The tube guard round a mower's rear has two horizontal rails, one above the other. Short posts must tie them together at three places: one on each side and one at the back.

Take the lower rail's axis as datum. That rail is 42 mm in diameter. The upper rail is 30 mm in diameter, parallel to it and 199 mm straight above. Both are steel tube and will be welded. Allow 0.3 mm on each diameter for fit-up.

The worst case is a tree or post that pushes the upper rail sideways with 1 kN right at one of these posts. Assume the post takes it alone. The guard is outdoors all year and is painted after welding. Quantity: 240 a year.

Taken alone, the post is a cantilever on the lower rail. Its lever is 199 − 21 = 178 mm, so 1 kN gives 178 N m. Tube of 28 × 2 mm has a section modulus of 992 mm³ and sees 179 MPa. That stays under the 235 MPa yield of S235, and the neighbouring posts help in practice.

At 28 mm the post is narrower than both rails, so each end can sit as a full saddle and be welded all round. The ends are coped to 42.3 and 30.3 mm diameter, which includes the fit-up play. This leaves about 163 mm of tube along the axis between the saddles.

The tube is sawn and both saddles are milled, with their axes parallel. The same piece fits at the sides and at the back.

CAD program (FreeCAD, mm):

```python
"""Upright. Along x, from the lower rail's axis to the upper one's."""

import FreeCAD as App
import Part
from FreeCAD import Vector

FIT_UP = 0.3  # play of each rail in its saddle, on the diameter
UPPER_D = 30
UPPER_Z = 1065
LOWER_D = 42
LOWER_Z = 866
UPRIGHT_WALL = 2
UPRIGHT_D = 28


def rod(d, a, b):
    way = b - a
    return Part.makeCylinder(d / 2, way.Length, a, way)


height = UPPER_Z - LOWER_Z
start, end = Vector(0, 0, 0), Vector(height, 0, 0)
part = rod(UPRIGHT_D, start, end)
part = part.cut(rod(UPRIGHT_D - 2 * UPRIGHT_WALL, start, end))
for x, d in ((0, LOWER_D), (height, UPPER_D)):
    rail = rod(d + FIT_UP, Vector(x, 0, -d), Vector(x, 0, d))
    # a quarter turn keeps the cylinder's seam out of the saddle
    rail.rotate(Vector(x, 0, 0), Vector(0, 0, 1), 90)
    part = part.cut(rail)

result = part
Part.show(result)
```
